- Upper shell of a toy ant's head, thorax and waist; keeps the legs in.
- Datum: table under the tail; y forward, z up, mm.
- Lower shell: meets it at z = 15, y 27.9 to 71.7; head 17.2 wide, waist 3 at its thinnest. Its hole is 1.5, 2.2 deep, at y 64.3; its rib 1.6 wide, 1.2 high, to y 30.7. Jaws rise 0.4 from y 68.8, x 3.7 to 5.3.
- Leg hubs: 1.4 high, up to 4.4 wide, y 39.9 to 45.7 and 46.8 to 49.6; they must not lift. Leg roots, 1.2 thick, pass z 15.7 at x ±4.3, y 47.8; ±2.4, 41.7; ±1.7, 39.
- Feelers: drop-shaped stems 1.6 x 1.1, 2 deep, mouths at x ±3, y 67, z 19.1, aimed 35° ahead of sideways.
- A dome ends at y 27.3.
- A child's hand bends or twists the head: 0.34 N·m.
- 300,000 a year, black, up to 55 °C.

The hand on the head decides the layout: head, thorax and waist are one ABS moulding, and the waist is solid but for the rib's room and the ends of the hind legs' arches. The cross seam at the thorax is only a groove, 0.15 mm deep. A waist 3 mm wide would leave both shells 3.4 mm³ there, on which 0.34 N·m of bending is 100 MPa, over twice the yield. So the waist, the rear of the thorax and the neck are at least 6 mm wide and stand at least 3 mm over the seam, even in the groove. The lower shell's designer is asked for the other half: 6 mm wide and 3 mm deep from y 31 to 45 and from y 53 to the head. A 6 mm round has 21 mm³, which brings the bending down to 16 MPa; where the leg arches run out through the flanks it keeps 15 mm³, which is 23 MPa. In the gap before the dome the lower shell and its rib carry the hand alone: half that round and the rib have 6.7 mm³, which is 51 MPa and still over the yield. So from the dome to y 31 the lower shell is asked to be 6 mm wide and to reach 5 mm below the seam; with the rib that has 17 mm³ and takes 20 MPa. The need is met only with both: a lower shell with the brief's 3 mm waist would still break in the gap.

The head is hollow with a 1.5 mm wall. A pin of 1.3 mm enters the lower shell's hole. A pillar over the front hub and the solid rear of the thorax over the other end at z = 16.5, 0.1 mm above them, so they can't climb off. Each leg leaves through an arch 1.4 mm wide that widens toward the seam, so the core draws straight out.

The feelers get blind holes 0.1 mm larger all round than their stems, in bosses of 3.7 mm with a 0.9 mm floor.  The gate sits on the waist's rear end, in the 0.6 mm gap before the dome.

CAD program (build123d, mm):

```python
"""Back."""

import functools
import math
from bisect import bisect
from build123d import *

SEAM = 15  # one level seam runs through head, thorax, waist and abdomen
WALL = 1.5  # of all shells
DRAFT = 1
CEMENT = 0.2  # play of a cemented seat
LEAD_IN = 0.3
ROOT_R = 0.4  # where posts, pillars and bosses meet a wall
SOCKET_D = 1.5
PIN_LENGTH = 2
GATE_STUB, STUB_PLAY = 0.5, 0.1  # the most that a clipped gate stands proud, and the room beyond it
# Waist, thorax's rear and neck keep 3 mm to each side and over the seam, for the hand that bends the head
WAIST = [(27.9, 3.1), (28.6, 3.2), (29.3, 3.4), (29.9, 3.5), (30.5, 3.4), (31.1, 3.2), (32, 3.1), (33.4, 3.3), (34.7, 3.2), (36, 3.2), (37.7, 3.2), (38.5, 3.2)]
WAIST_SEAM_Y, CREASE_R = 37.7, 0.2  # the cross seam at the thorax is a groove in one moulding, since a joint there would snap
SPINE_W, SPINE_HEIGHT, SPINE_Y = 1.6, 1.2, (25.6, 29.9)  # a rib on the belly bridges the joint from the dome's front post into the large bead
THORAX = [(38, 3.3, 3.4), (39, 3.3, 3.6), (40.4, 3.3, 4.2), (42, 3.3, 5), (44, 3.5, 5.6), (47, 4.1, 5.7), (50, 4.6, 5), (53, 4, 3.8), (55, 3.3, 3.3), (56.3, 3.1, 3.1), (57.4, 3.1, 3.1), (58.4, 3.1, 3.1)]
THORAX_ROOM = [(41.8, 0.9, 2.6), (43, 1.3, 3.7), (45, 2, 4.2), (47.5, 2.7, 4.1), (50, 3.1, 3.5), (52.5, 2.6, 2.4), (54.4, 1.7, 1.4)]
GROOVES = [(44.2, 17, 0.6), (50.3, 11, 0.1), (38.8, 0, 0.1)]  # y at the seam, forward lean, how far it has faded at the seam
GROOVE_R, GROOVE_DEPTH = 0.3, 0.15
SHOULDER_CREASE = (43.5, 17, 50, 80)  # a short crease behind the middle groove on each flank: y at the seam, lean, and its ends in degrees above the seam
HEAD_PLAN = [(0, 56.7), (4.5, 57), (7.6, 58.2), (8.7, 60.6), (8.7, 63.2), (7.7, 66.6), (5.7, 69.4), (2.9, 71.3), (0, 71.9)]
CROWN_Y = 62.6
HEAD_HEIGHT = 6.2
CROWN = [(1, 0), (0.97, 0.2), (0.9, 0.4), (0.77, 0.6), (0.6, 0.77), (0.42, 0.89), (0.24, 0.965), (0.07, 0.997)]
GAP_HEIGHT, GAP_DEPTH, GAP_NECK = 0.25, 0.6, 6.4  # an open seam runs under the crown's rim, all round but for the neck
EYE_AT, EYE_TILT, EYE_D, EYE_DEPTH = (5.3, 63), 40, 3.2, 0.2
CHEEK_AT, CHEEK_R, CHEEK_TURN = (8.5, 64.2, 16.2), 0.3, 12  # a short crease under each eye
JAW = [(68.8, 3.7, 5.3, 1.7), (70.2, 3.5, 5.3, 1.7), (71.3, 3.5, 5.3, 1.5), (72.6, 3, 5.4, 1.2), (74, 2.3, 5, 1.1), (75.4, 1.8, 3.8, 1), (76.5, 1.6, 2.2, 0.5)]  # y, inner x, outer x, thickness; the root is kept stout
HEAD_PIN_Y, PILLAR_D = 64.3, 1.5
HUB_HEIGHT, HUB_PLAY = 1.4, 0.1
HUB_ROOF = SEAM + HUB_HEIGHT + HUB_PLAY
FRONT_HUB_LENGTH, FRONT_HUB_W = 4.4, 2.8
REAR_HUB = [(40.7, 0.8), (44.2, 1.5)]  # y and radius of its ends
HUB_GAP = 2 * GATE_STUB + STUB_PLAY  # the gates of the two hubs face each other
FRONT_HUB_Y = sum(REAR_HUB[-1]) + HUB_GAP + FRONT_HUB_W / 2
ROOT_Z, ROOT_D, FRONT_ROOT_Y = SEAM + HUB_HEIGHT / 2, 1.2, 47.5
FOOT_D = 0.8  # the least that polyethylene fills
FRONT_LEG = [
    (1.5, FRONT_ROOT_Y, ROOT_Z, ROOT_D), (2.9, FRONT_ROOT_Y, ROOT_Z, ROOT_D), (4.3, 47.8, ROOT_Z, ROOT_D),  # root
    (7.6, 49.5, 16.4, 1.5), (10.5, 52.7, 18.4, 1.8), (12.3, 55.1, 20.2, 1.6),  # thigh
    (13.2, 56.5, 20.6, 1.5), (13.9, 58, 19.5, 1.5), (16.3, 62.5, 13.7, 1.6), (20.6, 67.5, 6.4, 1.2),  # knee and shin
    (22.2, 68.4, 5.1, FOOT_D), (25.9, 70.1, 3.4, FOOT_D), (30.6, 72.6, 2.2, FOOT_D),  # foot
]
MIDDLE_LEG = [
    (0.4, 43.5, ROOT_Z, ROOT_D), (1.4, 42.6, ROOT_Z, ROOT_D), (2.4, 41.7, ROOT_Z, ROOT_D),  # root
    (6.3, 38.4, 16.1, 1.4), (12.8, 34.9, 18.4, 1.8), (16.8, 32.7, 20.9, 1.6),  # thigh
    (18.6, 31.5, 21.6, 1.5), (20, 30.5, 20.3, 1.5), (24.8, 27.1, 14.3, 1.6), (29.7, 21.9, 7.2, 1.2),  # knee and shin
    (30.7, 21.3, 6.4, FOOT_D), (32.2, 20.4, 5.4, FOOT_D), (34.5, 18.7, 3.7, FOOT_D),  # foot
]
HIND_LEG = [
    (0.1, 40.6, ROOT_Z, ROOT_D), (0.9, 39.8, ROOT_Z, ROOT_D), (1.7, 39, ROOT_Z, ROOT_D),  # root
    (5.5, 35.1, 15.9, 1.4), (12.2, 30.5, 18.5, 1.9), (16.8, 26.9, 20.7, 1.7),  # thigh
    (18.4, 24.9, 21, 1.6), (18.6, 22.7, 19.7, 1.6), (18, 17.2, 16.1, 1.7), (17, 10.6, 11, 1.2),  # knee and shin
    (16.8, 8.5, 9.4, FOOT_D), (16.9, 2.6, 4.9, FOOT_D), (18, -4.2, 1.9, FOOT_D),  # foot
]
NOTCH_W, NOTCH_FLARE = 1.4, 7  # arches in the back that the legs leave by, widening toward the seam
ANTENNA_AT = (3, 67, 19.1)
ANTENNA_SWEEP = 35
STEM = [(-0.25, 0.55), (0.5, 0.3)]
MOUTH_DEPTH, MOUTH_FLARE = 0.4, 10
HOLE_DEPTH, HOLE_FLOOR, BOSS_D = 2, 0.9, 3.7  # the stem slips in, stops on the floor and is glued
BELOW = (Align.CENTER, Align.CENTER, Align.MAX)
SEAM_PLANE = Plane.XY.offset(SEAM)


def between(rows, at):
    """The row at `at`, on straight lines between rows that are sorted by their first value."""
    k = min(max(bisect([row[0] for row in rows], at), 1), len(rows) - 1)
    share = (at - rows[k - 1][0]) / (rows[k][0] - rows[k - 1][0])
    return [a + (b - a) * share for a, b in zip(rows[k - 1], rows[k])]


def loop(points):
    """A face inside a smooth closed curve."""
    return Face(Wire([Edge.make_spline(points, periodic=True, parameters=list(range(len(points) + 1)))]))


def side_line(half, inset=0.0, count=16):
    """Even points along the right half of a rounded outline, moved inward by inset."""
    line = Edge.make_spline([Vector(x, y) for x, y in half], tangents=[(1, 0, 0), (-1, 0, 0)], scale=False)
    return [line @ (k / count) + Vector(0, 0, inset).cross(line % (k / count)) for k in range(count + 1)]


def contour(half, inset, z, size=1.0, about=0.0):
    """The whole outline at height z, scaled about a point of the centre line."""
    right = [(p.X * size, about + (p.Y - about) * size, z) for p in side_line(half, inset)]
    return loop(right + [(-x, y, z) for x, y, z in right[-2:0:-1]])


def oval(x, y, width, height, sag=0.0):
    """An upright oval across the body, widest at the seam; sag flattens its top and deepens its underside."""
    return loop([(x + width * math.sin(a), y, SEAM - height * math.cos(a) - sag * math.cos(a) ** 2) for a in (k * math.tau / 16 for k in range(16))])


def mound(contours, inset, height):
    """The head's plan drawn in to its crown, or down to the chin."""
    with BuildPart() as part:
        loft([contour(HEAD_PLAN, inset, SEAM + height * share, size, CROWN_Y) for size, share in contours])
    return part.part


def trunk(rows, way):
    """Half of a body of ovals along y, above the seam (way 1) or below it (-1)."""
    with BuildPart() as part:
        loft([oval(0, y, width, way * height) for y, width, height in rows])
        split(bisect_by=SEAM_PLANE, keep=Keep.TOP if way > 0 else Keep.BOTTOM)
    return part.part


def beads(rows, way):
    """Half of the turned waist, above the seam (way 1) or below it (-1)."""
    with BuildPart() as part:
        with BuildSketch(SEAM_PLANE):
            with BuildLine():
                Spline(*[(r, y) for y, r in rows])
                Polyline(rows[-1][::-1], (0, rows[-1][0]), (0, rows[0][0]), rows[0][::-1])
            make_face()
        revolve(axis=Axis((0, 0, SEAM), (0, -way, 0)), revolution_arc=180)
    return part.part


def pin(diameter, length):
    """The pin for a socket of that diameter: it hangs from z = 0, with a lead-in and room for cement."""
    with BuildPart() as part:
        Cylinder((diameter - CEMENT) / 2, length, align=BELOW)
        chamfer(part.edges().sort_by(Axis.Z)[0], LEAD_IN / 2)
    return part.part


def drop_plan(ends, grow=0.0):
    """Two circles of (x, radius), joined by their tangents."""
    (x0, r0), (x1, r1) = ends
    lean = math.asin((r0 - r1) / (x1 - x0))
    flank = [(x + (r + grow) * math.sin(lean), -(r + grow) * math.cos(lean)) for x, r in ends]
    with BuildSketch() as plan:
        for x, r in ends:
            with Locations((x, 0)):
                Circle(r + grow)
        Polygon(*flank, *[(x, -y) for x, y in flank[::-1]], align=None)
    return plan.sketch


def rear_hub_plan(grow=0.0):
    return Rot(0, 0, 90) * drop_plan(REAR_HUB, grow)


def front_hub_plan(grow=0.0):
    with BuildSketch() as plan:
        with Locations((0, FRONT_HUB_Y)):
            SlotOverall(FRONT_HUB_LENGTH + 2 * grow, FRONT_HUB_W + 2 * grow)
    return plan.sketch


def upstand(plan, height):
    """A key or rib that stands on the seam, with a lead-in round its top."""
    with BuildPart() as part:
        extrude(Pos(0, 0, SEAM) * plan, amount=height)
        chamfer(part.edges().group_by(Axis.Z)[-1], LEAD_IN)
    return part.part


def spine(grow=0.0):
    """The belly's rib across the joint of dome and back; grown, it is its room in both."""
    with BuildSketch() as plan:
        with Locations((0, sum(SPINE_Y) / 2)):
            SlotCenterToCenter(SPINE_Y[1] - SPINE_Y[0], SPINE_W + 2 * grow, rotation=90)
    return upstand(plan.sketch, SPINE_HEIGHT + grow)


def antenna_place(side):
    x, y, z = ANTENNA_AT
    return Location((side * x, y, z), (0, 0, 90 - side * (90 - ANTENNA_SWEEP)))


def roots(room):
    """The edges where what stands in a room above the seam meets its vault."""
    return [edge for edge in room.edges().filter_by(GeomType.BSPLINE) if (edge @ 0.5).Z > SEAM + ROOT_R]


def jaw_blade(rows, grow=0.0):
    with BuildPart() as part:
        loft([oval((inner + outer) / 2, y, (outer - inner) / 2 + grow, thick / 2 + grow, thick / 4) for y, inner, outer, thick in rows])
    return part.part


def on_skin(skin, origin, way):
    """Where a ray from inside leaves a body."""
    return max((point for point, normal in skin.find_intersection_points(Axis(origin, way))), key=lambda p: (p - Vector(origin)).dot(Vector(way)))


def bead_over(thorax, y, lean, radius, lifts):
    """A round bead that lies over the thorax in a leaning plane; lifts: (degrees above the seam, how far it is raised out of full depth)."""
    plane = Plane((0, y, SEAM), x_dir=(1, 0, 0), z_dir=(0, -math.cos(math.radians(lean)), math.sin(math.radians(lean))))
    points = []
    for angle, lift in lifts:
        way = plane.x_dir * math.cos(math.radians(angle)) + plane.y_dir * math.sin(math.radians(angle))
        points.append(on_skin(thorax, plane.origin, way) + way * (radius - GROOVE_DEPTH + lift))
    path = Edge.make_spline(points)
    with BuildPart() as part:
        with BuildSketch(Plane(path @ 0, x_dir=plane.z_dir, z_dir=path % 0)):
            Circle(radius)
        sweep(path=path)
    return part.part


def groove(thorax, y, lean, fade):
    """A groove right over the thorax, which fades toward the seam."""
    return bead_over(thorax, y, lean, GROOVE_R, [(a, (fade + GROOVE_DEPTH) * math.cos(math.radians(a)) ** 8) for a in range(6, 175, 14)])


def shoulder_crease(thorax):
    """The short crease on the right flank, which runs out at both ends."""
    y, lean, low, high = SHOULDER_CREASE
    return bead_over(thorax, y, lean, CREASE_R, [((low + high) / 2 + (high - low) * k / 4, GROOVE_DEPTH * k * k / 2) for k in range(-2, 3)])


def eye(crown):
    """The right eye as a cutter: a shallow round with a domed floor."""
    top = on_skin(crown, (*EYE_AT, SEAM), (0, 0, 1))
    with BuildPart() as part:
        with BuildSketch(Plane.XZ):
            with BuildLine():
                TangentArc((0, -EYE_DEPTH / 3), (EYE_D / 2 - EYE_DEPTH, -1.7 * EYE_DEPTH), tangent=(1, 0))
                Polyline((EYE_D / 2 - EYE_DEPTH, -1.7 * EYE_DEPTH), (EYE_D / 2 + 0.5, 0.3), (0, 0.3), (0, -EYE_DEPTH / 3))
            make_face()
        revolve(axis=Axis.Z)
    return Location(top, (0, EYE_TILT, 0)) * part.part


@functools.cache
def back_skin():
    """Head, thorax and waist as one solid body, with eyes, creases and grooves."""
    crown, thorax, waist = mound(CROWN, 0, HEAD_HEIGHT), trunk(THORAX, 1), beads(WAIST, 1)
    right_marks, grooves = (eye(crown), shoulder_crease(thorax)), [groove(thorax, *row) for row in GROOVES]
    with BuildPart() as skin:
        add(crown)
        add(thorax)
        add(waist)
        with Locations((0, WAIST_SEAM_Y, SEAM)):
            Torus(between(WAIST, WAIST_SEAM_Y)[1] + CREASE_R - GROOVE_DEPTH, CREASE_R, rotation=(90, 0, -90), mode=Mode.SUBTRACT)
        for mark in right_marks:
            add(mark, mode=Mode.SUBTRACT)
            mirror(mark, about=Plane.YZ, mode=Mode.SUBTRACT)
        with Locations(*[Location((side * CHEEK_AT[0], *CHEEK_AT[1:]), (90, side * CHEEK_TURN, 0)) for side in (1, -1)]):
            Cylinder(CHEEK_R, 8, mode=Mode.SUBTRACT)
        for cutter in grooves:
            add(cutter, mode=Mode.SUBTRACT)
    return skin.part


@functools.cache
def back_rooms():
    """What is hollow under head and thorax, less the pillars and the antennae's bosses"""
    head, thorax = mound(CROWN, WALL, HEAD_HEIGHT - WALL), trunk(THORAX_ROOM, 1)
    with BuildPart() as rooms:
        add(head)
        add(thorax)
        for y, z in ((HEAD_PIN_Y, SEAM), (FRONT_HUB_Y, HUB_ROOF)):
            with BuildSketch(Plane.XY.offset(z)):
                with Locations((0, y)):
                    Circle(PILLAR_D / 2)
            extrude(amount=HEAD_HEIGHT, taper=-DRAFT, mode=Mode.SUBTRACT)
        with BuildSketch(Plane.XY.offset(ANTENNA_AT[2] - HOLE_DEPTH - HOLE_FLOOR)):
            with Locations(*[(side * ANTENNA_AT[0], ANTENNA_AT[1]) for side in (1, -1)]):
                Circle(BOSS_D / 2)
        extrude(amount=HEAD_HEIGHT, taper=-DRAFT, mode=Mode.SUBTRACT)
        fillet(roots(rooms.part), ROOT_R)
    return rooms.part


def back_notches():
    """Rooms for the hubs and the spine, and an arch for each leg and jaw"""
    flare = math.radians(NOTCH_FLARE)
    touch, foot = NOTCH_W / 2 * Vector(math.cos(flare), math.sin(flare)), NOTCH_W / 2 / math.cos(flare) + HUB_HEIGHT * math.tan(flare)
    y, *root = JAW[0]
    jaw_room, spine_room = jaw_blade([(y - CEMENT, *root), *JAW[1:]], CEMENT / 2), spine(CEMENT / 2)
    with BuildPart() as notches:
        for stations in (FRONT_LEG, MIDDLE_LEG, HIND_LEG):
            for side in (1, -1):
                start, end = (Vector(side * s[0], s[1], ROOT_Z) for s in (stations[0], stations[2]))
                with BuildSketch(Plane(start, x_dir=Vector(0, 0, 1).cross(end - start), z_dir=end - start)):
                    with BuildLine():
                        ThreePointArc(touch, (0, NOTCH_W / 2), (-touch.X, touch.Y))
                        Polyline((-touch.X, touch.Y), (-foot, -HUB_HEIGHT), (foot, -HUB_HEIGHT), touch)
                    make_face()
                extrude(amount=(end - start).length + 3.5, dir=end - start)  # right out through the flank
        for plan in (front_hub_plan, rear_hub_plan):
            extrude(Pos(0, 0, HUB_ROOF) * plan(CEMENT), amount=-2 * HUB_HEIGHT)
        add(jaw_room)
        mirror(jaw_room, about=Plane.YZ)
        split(bisect_by=SEAM_PLANE)
        add(spine_room)
    return notches.part


def head_gap():
    """The open seam under the crown's rim, as a cutter that reaches out past it."""
    with BuildPart() as gap:
        extrude(contour(HEAD_PLAN, -GAP_DEPTH, SEAM), amount=GAP_HEIGHT, dir=(0, 0, 1))
        extrude(contour(HEAD_PLAN, GAP_DEPTH, SEAM), amount=GAP_HEIGHT, dir=(0, 0, 1), mode=Mode.SUBTRACT)
        with Locations((0, HEAD_PLAN[0][1], SEAM)):
            Box(GAP_NECK, GAP_NECK, HEAD_HEIGHT, mode=Mode.SUBTRACT)
    return gap.part


def antenna_holes():
    """Blind, with a mouth that flares out through the crown."""
    plan = drop_plan(STEM, CEMENT / 2)
    with BuildPart() as hole:
        extrude(Pos(0, 0, -MOUTH_DEPTH) * plan, amount=MOUTH_DEPTH - HOLE_DEPTH)
        extrude(Pos(0, 0, -MOUTH_DEPTH) * plan, amount=HOLE_DEPTH, taper=-MOUTH_FLARE)
    return [antenna_place(side) * hole.part for side in (1, -1)]


def head_pin():
    """It stands in the chin"""
    return Pos(0, HEAD_PIN_Y, SEAM) * pin(SOCKET_D, PIN_LENGTH)


skin, hollows, locator = back_skin(), (back_rooms(), back_notches(), head_gap(), *antenna_holes()), head_pin()
with BuildPart() as back:
    add(skin)
    for hollow in hollows:
        add(hollow, mode=Mode.SUBTRACT)
    add(locator)

result = back.part
```
